Design the plate that closes the top of a 96-channel pump block and holds its barrels down through a rubber pad. 200 are needed a year.

Datum: the pump's axis and the block's top face.

- Block: 124 x 90 mm. The pad must be squeezed by 0.25 mm over the whole field, also while tips are fitted.
- Pistons: 4 mm, 8 x 12 at 9 mm pitch, passing through without touching.
- Side plates of the head stand against both ends, 124 mm apart, and carry the load away; covers lie against front and back.
- Four pins at (±57, ±27) have 7 mm heads, over 6 mm springs that stand on the block. The heads' undersides come down to 9 mm above the datum.
- Fitting tips pushes the barrels up with 1,000 N in all.
- The pump's drive plate, 121 x 88 mm, lands on top at its lower stop, with up to 3,400 N if the motor stalls there.

What counts here is stiffness: if the plate bows, the middle barrels lose their grip. I mill it from 12 mm 6061-T6 and anodise it.

Across a row of eight piston holes, 90 - 8 x 4.6 = 53 mm of width remains. Resting on the side plates alone, it bows 5 x 1,000 x 124³ / (384 x 69,000 x 7,660) = 0.05 mm, a fifth of the pad's squeeze. At 8 mm thick it would bow 0.16 mm and give up over half of it.

A stalled drive plate causes 3,400 x 124 / 8 = 53 N·m, or 41 MPa at the same row.

Piston holes of 4.6 mm leave 0.3 mm all round. The pin holes are 7.5 mm, so that springs and heads can sink in.

Six countersunk M4 screws centre the plate on the block and leave the top flat for the drive plate. The M5 threads for the side plates enter the ends at y ±38, outside the last row of holes.

CAD program (FreeCAD, mm):

```python
"""Seal plate. Holds the barrels down through their pad and takes the force of tip loading to the cheeks; its countersunk screws centre it."""

import FreeCAD as App
import Part
from FreeCAD import Vector

UP, FRONT, BACK, RIGHT, LEFT = Vector(0, 0, 1), Vector(0, -1, 0), Vector(0, 1, 0), Vector(1, 0, 0), Vector(-1, 0, 0)


def pair(half, about=0):
    return [about - half, about + half]


def row(pitch, count, about=0):
    return [about + pitch * (k - (count - 1) / 2) for k in range(count)]


def grid(xs, ys, z=0):
    return [Vector(x, y, z) for x in xs for y in ys]


WELLS = grid(row(9, 12), row(9, 8))
PLATE = 12
HEAD_W = 124
HEAD_D = 90
CHEEK_T = 6
HEAD_SHEET = 4
PISTON_WAY = 4.6
PINS = grid(pair(57), pair(27))
PIN_HEAD = 7
PITCH = {3: 0.5, 5: 0.8}
CLEARANCE = {4: 4.5}
SUNK_HEADS = {4: (8.96, 2.48)}


def sink(d, depth, way, at):
    return Part.makeCylinder(d / 2, depth, at, way * -1)


def clear(d, length, way, spots):
    """Clearance holes, with the countersink that the heads need."""
    head, high = SUNK_HEADS[d]
    tools = []
    for at in spots:
        tools.append(sink(CLEARANCE[d], length, way, at))
        tools.append(Part.makeCone(head / 2, d / 2, high, at, way * -1))
    return tools


def tap(d, length, way, spots):
    """Tapped holes, 1.5 pitches deeper than the screws reach."""
    return [sink(d, length + 1.5 * PITCH[d], way, at) for at in spots]


def holes(spots, d):
    return [Part.makeCylinder(d / 2, PLATE + 2, at - UP) for at in spots]


plate = Part.makeBox(HEAD_W, HEAD_D, PLATE, Vector(-HEAD_W / 2, -HEAD_D / 2, 0))
tools = holes(WELLS, PISTON_WAY)
tools += holes(PINS, PIN_HEAD + 0.5)

# Block screws
tools += clear(4, 20, UP, grid(row(36, 3), pair(40), PLATE))

# Cheek screws
tools += tap(5, 16, LEFT, grid([-HEAD_W / 2 - CHEEK_T], pair(38), PLATE / 2))
tools += tap(5, 16, RIGHT, grid([HEAD_W / 2 + CHEEK_T], pair(38), PLATE / 2))

# Head front and back screws
tools += tap(3, 10, FRONT, grid(pair(18), [-HEAD_D / 2 - HEAD_SHEET], PLATE / 2))
tools += tap(3, 10, BACK, grid(pair(18), [HEAD_D / 2 + HEAD_SHEET], PLATE / 2))

result = plate.cut(tools)
Part.show(result)
```
